Cells that a sorting machine fails to pick roll off the end of its feed belt. They need a container that the operator can empty from behind the machine.

Datum: the painted steel table's top, on the feed lane's centreline, at the end of the feed frames.
- Cells are 18.4 mm in diameter, 65 mm long and 47 g each. They are charged and lie across the lane. They leave the frames 24 mm above the table.
- The machine's rear cover has its outer face 192 mm behind the datum. An opening there is 76 mm wide and 25 mm high from the table.
- The container rests on the table, comes out to the rear by hand, and must not stick out past the cover.
- It should hold at least eight cells in one layer.
- No single cell may touch both side walls at once.

60 a year; dry room.

It slides over the table each time it is emptied, and paint would wear off, so I make it of bare 304 stainless, laser-cut and folded from 1.5 mm sheet.

Outside it is 72 mm wide, leaving 2 mm on each side of the opening. The inside is then 69 mm, more than the cell's diagonal of 67.6 mm. Even a skewed cell cannot bridge the two walls and short itself.

The walls are 22 mm high. That is 2 mm below the frames' ends, so a cell rolls in over the edge, and 3 mm below the top of the opening. The tray starts 3 mm behind the frames and is 189 mm long, which brings its back flush with the cover. A notch in the rear wall is the finger hold, without a handle that would stick out. It is 30 mm wide, open at the top, and reaches down to 8 mm above the table, which leaves a finger 17 mm under the top of the opening.

The finger also needs room behind that wall. Inside, 186 mm would take ten cells in a row, but they would leave only 2 mm, and a full tray could not be gripped. So two tabs, bent up from the floor on either side of the notch, stop the cells 18 mm in front of the rear wall. That leaves 168 mm, enough for nine cells. The tabs reach 12 mm above the table and the cells' middle lies at 10.7 mm, so a cell meets a flat face and does not climb over. They are pressed up from below after the walls are folded, as they would be in the folding punch's way. All cut edges are deburred, for the finger and for the cells' sleeves.

The model, in CadQuery:

```python
"""Catch tray. The origin is on the table at the middle of the tray's front face, 3 mm behind the brief's datum; y points to the rear."""

import cadquery as cq

THIN = 1.5
HOUSING_Y1 = 833
FRAME_Y1 = 641
CATCH_TRAY = (72, 22)
CATCH_Y = FRAME_Y1 + 3


def rounded_block(width, length, y, z, bends, r):
    """A block from y and z up to the tray's height, with its bottom edges along the bends rounded."""
    return (
        cq.Workplane("XY", origin=(0, y, z))
        .box(width, length, height - z, centered=(True, False, False))
        .edges(f"|{bends} and <Z")
        .fillet(r)
    )


half, height, length, relief = CATCH_TRAY[0] / 2, CATCH_TRAY[1], HOUSING_Y1 - CATCH_Y, 2 * THIN + 0.5
stop = length - THIN - 18  # the last cell stops here, which leaves room for a finger

# the floor with the side walls; the inside radius is one thickness
side_length = length - 2 * relief
sides = rounded_block(2 * half, side_length, relief, 0, "Y", 2 * THIN).cut(
    rounded_block(2 * (half - THIN), side_length, relief, THIN, "Y", THIN)
)

# the floor with the front and rear walls
end_width = 2 * (half - relief)
ends = rounded_block(end_width, length, 0, 0, "X", 2 * THIN).cut(
    rounded_block(end_width, length - 2 * THIN, THIN, THIN, "X", THIN)
)

# the finger notch, open at the top
notch = (
    cq.Workplane("XY", origin=(0, length - THIN / 2, height))
    .box(30, THIN, 2 * (height - 8))
    .edges("|Y")
    .fillet(5)
)

# the windows that the tabs leave in the floor
windows = (
    cq.Workplane("XY")
    .pushPoints([(-22, stop + 4.25), (22, stop + 4.25)])
    .rect(12, 14.5)
    .extrude(THIN)
)

tray = sides.union(ends).cut(notch).cut(windows)

# the tabs that stop the cells
tab = (
    cq.Workplane("YZ")
    .moveTo(stop - 6, 0)
    .lineTo(stop - THIN, 0)
    .tangentArcPoint((stop + THIN, 2 * THIN), relative=False)
    .lineTo(stop + THIN, 12)
    .lineTo(stop, 12)
    .lineTo(stop, 2 * THIN)
    .tangentArcPoint((stop - THIN, THIN), relative=False)
    .lineTo(stop - 6, THIN)
    .close()
    .extrude(5, both=True)
)
for x in (-22, 22):
    tray = tray.union(tab.translate((x, 0, 0)))

result = tray
```
